On a folding quadcopter, the front right arm's hinge needs a roof that also lets the arm swing 140° rearward from its open place, 36° ahead of straight sideways. Measured in mm from the craft's middle on the ground, nose toward -y, the cover stands on the lower shell at z 15.5 and is held by 1.7 thread-forming screws 6 long, rising through 1.1 floors at (-46.1, -55.3), (-21.5, -31) and (-28.5, -51.3) with heads at z 18.7, 21.5 and 19.3; the top shell's edge, undercut at 45°, lies over it along a line through (-6, -68, 32), (-15, -41, 31) and (-22, -9, 16). At the hinge a hollow 6.9 post ends at z 24.3 and the arm's 9.5 hub, top at z 22.8, presses up with 30 N (20 from its spring, 10 from the foot) and tips with 530 N mm in hard landings, while blades pass over from z 34; the line needs 60,000 a year. The arm is 19.8 wide at the hinge and narrows by 6.4° a side; two pips on its top face, 8.9 from the hinge, reach z 23.3.

Three screws and one trapped edge must hold this cover against 30 N from below. It is moulded in ABS, 1.2 thick.

Its inner edge slants at 45° to match the top shell, with a 0.1 gap, so the shell above keeps that edge down without more screws. The skin stands 0.3 proud of the top shell, which makes the joint a deliberate step.

Over the hinge, a 9.5 ring takes the hub's push and steadies the end of the post. Bosses of 3.6 receive the three screws.

The side is open for 31 behind the hinge, up to z 23.5, so the arm passes with 0.7 over its top face and 0.2 over its two pips. The slot ends in a 4.6 radius.

A pattern of dimples, 0.25 deep and 1.1 to 2.2 across, covers the top; ten of them go right through.

The part in build123d (millimetres):

```python
"""Right shoulder cover."""

from functools import cache
from math import atan2, cos, degrees, hypot, radians, sin, tan
from build123d import *

ROTOR_X, ROTOR_Y = 89, 86.5
ARM_L, ARM_ANGLE = 53, 36
HINGE_X = ROTOR_X - ARM_L * cos(radians(ARM_ANGLE))
HINGE_Y = ROTOR_Y - ARM_L * sin(radians(ARM_ANGLE))
WALL = 1.2
DRAFT = 1
FIT_DRAFT = 0.6
PILOT_D = 1.35
BOSS_D = 3.6
SEAT = 1.1
SKIN = [
    [(0, -78, 30.5), (6.5, -78, 30), (12, -78, 27), (15.5, -78, 22.5), (17, -78, 15), (18, -78, 2), (27, -79, 2), (42, -84, 2)],
    [(0, -62.5, 33.5), (6.5, -62, 33.5), (13, -61.5, 30.5), (17, -61.5, 23.5), (18, -60, 16.5), (17.5, -60.5, 2), (34, -68, 2), (48, -77, 2)],
    [(0, -54, 34.5), (6.5, -54, 34.5), (13, -55, 31.5), (17.5, -55.5, 25), (18, -52, 16), (20, -52, 3), (38, -62.5, 3), (52, -71, 3)],
    [(0, -48.5, 35), (7, -48, 35.5), (14, -50, 31.5), (16.5, -50, 25.5), (20, -52, 22.5), (25, -56, 21.5), (38.5, -63, 21), (52.5, -70.5, 20.5)],
    [(0, -42, 35.5), (9, -42, 35.5), (13.5, -43.5, 32), (17, -44.5, 29), (21, -48.5, 29), (28.5, -53.5, 28), (40, -61, 27), (53.5, -69, 24.5)],
    [(0, -33.5, 36), (9, -33.5, 36.5), (14.5, -34, 32.5), (17.5, -35, 29.5), (22.5, -38, 29), (33.5, -46, 28), (45.5, -54, 26.5), (57.5, -63, 24.5)],
    [(0, -23, 37), (10.5, -25, 36.5), (14.5, -24.5, 34), (18, -23, 30), (22.5, -27, 30.5), (38, -36.5, 28), (49, -47.5, 27), (61.5, -58, 24.5)],
    [(0, -15, 37), (10.5, -15, 37.5), (16, -16.5, 34), (19, -14.5, 29), (24.5, -14.5, 26.5), (33.5, -29.5, 19.5), (49, -43.5, 20.5), (62.5, -56.5, 20)],
    [(0, -8, 37.5), (10.5, -8.5, 37), (15, -8, 35.5), (21.5, -8.5, 26), (21, -9, 15), (27, -21.5, 3), (46.5, -43.5, 3), (62.5, -56.5, 3)],
    [(0, 1.5, 37.5), (10.5, 2, 38), (16.5, 2, 35.5), (22.5, 2, 26.5), (22.5, -5.5, 14.5), (21, -2, 2), (45, -0.5, 2), (66, 0, 2)],
    [(0, 11, 38), (10, 11.5, 37), (18, 12, 37), (23.5, 8, 27.5), (25, 11, 18), (30.5, 24, 3), (46, 42.5, 3), (62.5, 56.5, 3)],
    [(0, 18.5, 37), (9.5, 18, 37.5), (20, 20, 35.5), (27, 23.5, 31), (33.5, 26.5, 24), (40, 32.5, 22.5), (51, 44.5, 21.5), (63, 56.5, 19)],
    [(0, 28.5, 37), (11.5, 28, 36.5), (20, 28, 34), (27, 30.5, 32), (33, 34, 30.5), (40, 41, 29), (50, 49.5, 27), (61, 59, 25.5)],
    [(0, 37.5, 35.5), (10, 39.5, 35), (16.5, 41, 34), (24, 43.5, 31.5), (30.5, 44.5, 29.5), (37, 47.5, 28), (46.5, 56, 26.5), (57.5, 63.5, 25)],
    [(0, 47, 34), (8, 47, 34), (14.5, 48.5, 32.5), (21, 50, 31), (27, 51.5, 30), (34.5, 55.5, 28), (44, 61, 26.5), (54, 68.5, 25)],
    [(0, 48.5, 26.5), (7, 49, 26.5), (13, 50, 27), (19.5, 52.5, 26), (26.5, 56, 25), (33, 59.5, 23.5), (41, 64, 23), (52.5, 70.5, 20.5)],
    [(0, 49.5, 10), (7, 49.5, 10), (13.5, 51, 10), (19, 53, 10), (26, 56.5, 10), (32, 59.5, 10), (42, 65, 10), (52, 71, 10)],
]
SEAM = 15.5  # height at which the shells meet
NOSE_Y, NOSE_RAKE = -61.6, 23  # the nose's face at the seam, and its overhang
TIP_U, TIP_R, TIP_LEAN, LIP_R = 8, 16.5, 6, 1.3  # end of a shoulder beyond its hinge, its radius in plan, its lean and its rounded lip
SLOT_TOP, SLOT_R = 23.5, 4.6  # opening that an arm folds into
SLOT_FRONT = 31
PROUD, JOINT_GAP = 0.3, 0.1  # the shoulder covers stand over the top shell, with a gap along the joint
CHEEK = [(6.1, -74, 30.7), (6.1, -68, 31.7), (6.2, -64, 32.6), (6.8, -61, 33), (8.6, -58.5, 32.7), (11.3, -55.5, 31.8), (13.4, -49, 31.2), (15, -41, 31),
         (16.3, -32, 31.1), (17.9, -22, 30.7), (19.2, -15, 29.2), (20.4, -11.3, 26.3), (21.4, -9.7, 22), (22.2, -9.3, 16), (22.5, -9.1, 10)]  # line of that joint
RECESS = 0.25  # depth of grooves and dimples
DOT_U, DOT_PITCH, DOT_D = -22, 3, (2.3, 1.1)  # pattern on the shoulder covers: middle, pitch, the size that the dots shrink from (the largest comes out at 2.2) and the smallest dot
DOTS = {3: range(0, 2), 2: range(-1, 4), 1: range(-2, 6), 0: range(-2, 6), -1: (-3, -2, -1, 0, 3, 4, 5), -2: range(-3, 4), -3: range(-3, 2)}
OPEN_DOTS = {1: range(0, 3), 0: range(-1, 5), -1: range(0, 1)}
HINGE_SEAT = 18.7
COVER_SCREWS = [(HINGE_X, -HINGE_Y, HINGE_SEAT), (21.5, -31, 21.5), (28.5, -51.3, 19.3)]
SHELL_SCREW_L = 6
ARM_TOP = 22.8
RING_D = 9.5
RING_BORE = 7.05


def slope(angle):
    return tan(radians(angle))


def block(x0, x1, y0, y1, z0, z1):
    return Solid.make_box(abs(x1 - x0), abs(y1 - y0), abs(z1 - z0), Plane((min(x0, x1), min(y0, y1), min(z0, z1))))


def post(x, y, root, tip, d, draft=DRAFT):
    """An upright boss or hole, d across at its tip, that grows by the draft toward its root."""
    high, stand = abs(tip - root), Plane((x, y, root), z_dir=(0, 0, tip - root))
    return Solid.make_cone(d / 2 + high * slope(draft), d / 2, high, stand) if draft else Solid.make_cylinder(d / 2, high, stand)


def rib(x0, x1, y0, y1, root, tip, draft=DRAFT):
    """An upright rib or pocket with these edges at its tip, that grows by the draft toward its root."""
    high, more = abs(tip - root), 2 * abs(tip - root) * slope(draft)
    stand = Plane(((x0 + x1) / 2, (y0 + y1) / 2, root), x_dir=(1, 0, 0), z_dir=(0, 0, tip - root))
    return Solid.extrude_taper(Face.make_rect(abs(x1 - x0) + more, abs(y1 - y0) + more, stand), stand.z_dir * high, draft)


def pilot(x, y, mouth, end, d=PILOT_D):
    """The cored hole for a thread-forming screw."""
    return post(x, y, mouth, end, d - 0.05, FIT_DRAFT)


def hinge(side, end):
    """The place of an arm: its origin on the hinge, its x axis toward the rotor."""
    return Location((side * HINGE_X, end * HINGE_Y, 0), (0, 0, degrees(atan2(end * sin(radians(ARM_ANGLE)), side * cos(radians(ARM_ANGLE))))))


def at_shoulder(shape, side, end):
    """A feature drawn about its hinge, with the open stop toward +y, put on one of the four shoulders."""
    return shape.mirror(Plane.XZ).moved(hinge(side, end)) if side * end < 0 else shape.moved(hinge(side, end))


def smoothed(points, steps=4):
    """Points and tangents along the cubic B-spline that these control points guide, from the first to the last."""
    guide, curve = [points[0] * 2 - points[1], *points, points[-1] * 2 - points[-2]], []
    for k in range(steps * (len(points) - 1) + 1):
        span = min(k // steps, len(points) - 2)
        t, (a, b, c, d) = k / steps - span, guide[span:span + 4]
        linear, square, cubic = (c - a) / 2, (a + c) / 2 - b, (d - a) / 6 + (b - c) / 2
        curve.append(((a + b * 4 + c) / 6 + linear * t + square * t**2 + cubic * t**3, linear + square * 2 * t + cubic * 3 * t**2))
    return curve


@cache
def skin_grid():
    """Points of the upper skin, each with its outward normal."""
    rows = [smoothed([Vector(-x, y, z) for x, y, z in row[:0:-1]] + [Vector(p) for p in row]) for row in SKIN]
    lines = [zip(smoothed([p for p, _ in column]), smoothed([way for _, way in column])) for column in zip(*rows)]
    return list(zip(*[[(p, across.cross(along).normalized()) for (p, along), (across, _) in line] for line in lines]))


@cache
def under_skin(offset):
    """All that lies under the upper skin, when that is moved outward by offset."""
    points = [[p + normal * offset for p, normal in row] for row in skin_grid()]
    return Solid.extrude(Face.make_surface_from_array_of_points(points, min_deg=3), (0, 0, -60))


def nose_plane(forward=0):
    return Plane((0, NOSE_Y - forward, SEAM), x_dir=(1, 0, 0), z_dir=(0, -1, -slope(NOSE_RAKE)))


def before_nose():
    return Solid.make_box(60, 80, 30, nose_plane()).translate(nose_plane().y_dir * -40 + Vector(-30, 0, 0))


def beyond_tip(inset, level, lean):
    """What lies past the arc at a shoulder's end; the arc is true at the height level and leans in above it."""
    with BuildPart() as past:
        add(block(-1, 25, -17, 17, 5, 32))
        add(post(TIP_U - TIP_R, 0, 0, 35, 2 * (TIP_R - inset - (35 - level) * slope(lean)), lean), mode=Mode.SUBTRACT)
    return past.part


def lips(skin):
    """The edges where the skin meets the ends of the shoulders."""
    return [edge for face in skin.faces().filter_by(GeomType.CONE) for edge in face.edges() if edge.center().Z > SEAM]


def arm_way(length):
    """The opening in a shoulder's end and side that the arm swings in, to that length behind the hinge."""
    with BuildPart() as way:
        with BuildSketch(Plane.YZ):
            Polygon((-22, 10), (14, 10), (14, SLOT_TOP - 4.3), (6.8, SLOT_TOP), (-22, SLOT_TOP), align=None)
        extrude(amount=14)
        add(block(-length, 0, -22, 0, 10, SLOT_TOP))
    return way.part


def front_slot_end():
    with BuildPart() as end:
        add(Solid.make_cylinder(SLOT_R, 22, Plane((SLOT_R - SLOT_FRONT, 0, SLOT_TOP - SLOT_R), z_dir=(0, -1, 0))))
        add(rib(-SLOT_FRONT, -1, -21, -1, 10, SLOT_TOP - SLOT_R + 0.2, 2))
    return end.part


def cheek(gap, curve=Spline):
    """The left shoulder cover's share of the skin. The joint slants at 45 degrees, so that the top shell traps the cover."""
    view = Plane((22, 0, 22), x_dir=(0, 1, 0), z_dir=(1, 0, 1))
    line = [view.to_local_coords(Vector(p)) for p in CHEEK]
    line = [(p.X - gap, p.Y - gap) for p in line]
    with BuildPart() as share:
        with BuildSketch(view.offset(-22)):
            with BuildLine():
                curve(*line)
                Polyline(line[-1], (line[-1][0], -50), (-90, -50), (-90, line[0][1]), line[0])
            make_face()
        extrude(amount=60)
    return share.part


def roof_bosses(screws):
    """Bosses that hang from the roof into the lower shell's posts; at a hinge a ring holds the post's end and takes the arm's thrust."""
    with BuildPart() as bosses:
        for x, y, seat in screws:
            add(post(x, y, 40, seat + SEAT, BOSS_D, FIT_DRAFT))
            add(pilot(x, y, seat, seat + SHELL_SCREW_L + 2), mode=Mode.SUBTRACT)
            if seat == HINGE_SEAT:
                add(post(x, y, 30, ARM_TOP, RING_D) - post(x, y, ARM_TOP, 31, RING_BORE - 0.18, FIT_DRAFT))
    return bosses.part


def dots(pattern, skip=None):
    """Upright pins at the places of the shoulder cover's pattern; they shrink away from its middle."""
    with BuildPart() as pins:
        with BuildSketch(Plane.XY.offset(20)):
            for row, columns in pattern.items():
                for column in (c for c in columns if not skip or c not in skip.get(row, ())):
                    with Locations((DOT_U + column * DOT_PITCH, row * DOT_PITCH)):
                        Circle(max(round(DOT_D[0] - 0.22 * hypot(column - 0.3, 1.7 * row), 1), DOT_D[1]) / 2)
        extrude(amount=14)
    return at_shoulder(pins.part, 1, -1)


@cache
def shoulder_cover_skin():
    with BuildPart() as skin:
        add(under_skin(PROUD) & block(-12, 70, -72, 0, SEAM - 2, 45))
        add(at_shoulder(beyond_tip(0, SLOT_TOP, TIP_LEAN), 1, -1), mode=Mode.SUBTRACT)
        fillet(lips(skin), LIP_R)
        add(cheek(JOINT_GAP), mode=Mode.INTERSECT)
        add(dots(DOTS, skip=OPEN_DOTS) - under_skin(PROUD - RECESS), mode=Mode.SUBTRACT)
    return skin.part


def shoulder_cover_openings():
    return [at_shoulder(arm_way(SLOT_FRONT - SLOT_R), 1, -1), at_shoulder(front_slot_end(), 1, -1), before_nose()]


@cache
def shoulder_cover_room():
    with BuildPart() as room:
        add(under_skin(PROUD - WALL) & block(-13, 71, -73, 1, SEAM - 1, 45))
        add(at_shoulder(beyond_tip(WALL, SLOT_TOP, TIP_LEAN), 1, -1), mode=Mode.SUBTRACT)
        add(block(-40, 95, -100, 25, 0, SEAM))
        add(shoulder_cover_openings())
        add(roof_bosses(COVER_SCREWS), mode=Mode.SUBTRACT)
        add(dots(OPEN_DOTS))
    return room.part


@cache
def make_left_shoulder_cover():
    with BuildPart() as cover:
        add(shoulder_cover_skin())
        add(shoulder_cover_room(), mode=Mode.SUBTRACT)
    return cover.part


with BuildPart() as cover:
    mirror(make_left_shoulder_cover(), about=Plane.YZ)

result = cover.part
```
